This hook keeps a server in its rack when no screw is fitted, and one alone may have to hold a 200 N forward pull. All sizes run from its pivot, a fixed 2.5 mm pin.
- A wall 23 to 25 mm behind the axis has a slot 2.6 mm wide, from 5 to 16.3 mm below it.
- The rack's bracket fills 25 to 30 mm behind, with its lower edge 4.5 mm below the axis.
- Rack posts stand 1.4 mm outboard of the slot's middle plane; at the pin there is 2.6 mm to each side.
- A spring of 4 mm outside and 3 mm inside diameter pushes forward with 6 N, 4.6 mm above the axis, its front end 8 mm behind it.
- A flap on the same pin, with a flat 5 mm from the axis, arrives at 70 degrees of lift and must free the hook by 80 degrees.

Each server has two, so 200,000 are needed yearly.

Only 1.4 mm is free beside the post, so the arm is a 2 mm plate, 0.4 mm clear when centred in the slot and 0.1 mm when it rests against the slot's side. If it also skews on the pin, its tip can touch the post. I cast it in zinc, because hub, horn, spring tang and tooth then come in one shot; the pin hole is drilled to 2.7 mm and the casting tumbled.

The tooth's face stands 31 mm behind the axis, 1 mm past the bracket, and rises 3 mm above the arm. It lies below the pivot, so a forward pull on the server lifts the tooth further into engagement. The arm is 6 mm high. At 200 N the worst section, where it joins the hub, sees about 130 MPa in tension and bending.

The horn's face lies where the flap's flat arrives at 70 degrees. The remaining ten turn the hook by the same angle and drop the tooth about 5 mm. The ramp behind the tooth lets it ride under the bracket as the server goes in. Hub bosses widen the bearing to 4.7 mm.

CAD program (CadQuery, mm):

```python
"""Ear hook. x runs from its middle plane, y forward from the server's rear wall and z up from the server's underside, so the pivot lies at y 762, z 30. It catches behind the rack's rail bracket, and the flap's back presses on its horn."""

from math import cos, radians, sin, tan
import cadquery as cq

CAST_DRAFT = 1.5
EAR_BACK = 737
EAR_FRONT = 765
EAR_PIVOT = (762, 30)
EAR_SPRING_Z = 34.6
PICK_UP = 70
SPRINGS = {"Ear spring": (4, 0.5, 12, 15, 20)}


def inset(outline, distance):
    """Moves every side of a counterclockwise outline inward and keeps its corners sharp."""
    points = [complex(*corner) for corner in outline]
    corners = []
    for before, point, after in zip(points[-1:] + points[:-1], points, points[1:] + points[:1]):
        a = (point - before) / abs(point - before)
        b = (after - point) / abs(after - point)
        moved = point + distance * 1j * (a + b) / (1 + (a.conjugate() * b).real)
        corners.append((moved.real, moved.imag))
    return corners


def section(x, draft=0.8, r=1):
    """The hook's outline at x, with the inner corner under the spring seat rounded."""
    shrink = x * tan(radians(draft))
    corners, r = inset(outline, shrink), r + shrink
    n = outline.index((seat, 25))
    u, v = corners[n]
    return (
        cq.Workplane("YZ", origin=(x, 0, 0))
        .polyline(corners[:n] + [(u, v + r)])
        .tangentArcPoint((u - r, v), relative=False)
        .polyline(corners[n + 1:], includeCurrent=True)
        .close()
        .val()
    )


(y, z), seat, up = EAR_PIVOT, EAR_BACK + 2 + SPRINGS["Ear spring"][3], EAR_SPRING_Z
horn = [complex(y, z) + complex(EAR_FRONT + 2 - y, rise) * complex(cos(radians(PICK_UP)), sin(radians(PICK_UP))) for rise in (2.5, 5.6)]
tang = [(seat, up + 2), (seat, up + 0.9), (seat - 3, up + 0.8), (seat - 3, up - 0.8), (seat, up - 0.9)]
outline = [(y + 3.3, z - 3), (y + 3.3, z + 2.5), *[(p.real, p.imag) for p in horn], *tang, (seat, 25), (731, 25), (731, 28), (729.5, 28), (724, 23), (724, 19), (756, 19)]

boss = cq.Workplane("YZ", origin=(1, 0, 0)).center(*EAR_PIVOT).circle(5.6 / 2).extrude(2.35 - 1, taper=CAST_DRAFT)
bore = cq.Workplane("YZ").center(*EAR_PIVOT).circle(2.7 / 2).extrude(3, both=True)

hook = (
    cq.Workplane(obj=cq.Solid.makeLoft([section(0), section(1)], True))
    .union(boss)
    .mirror("YZ", union=True)
    .cut(bore)
)

result = hook
```
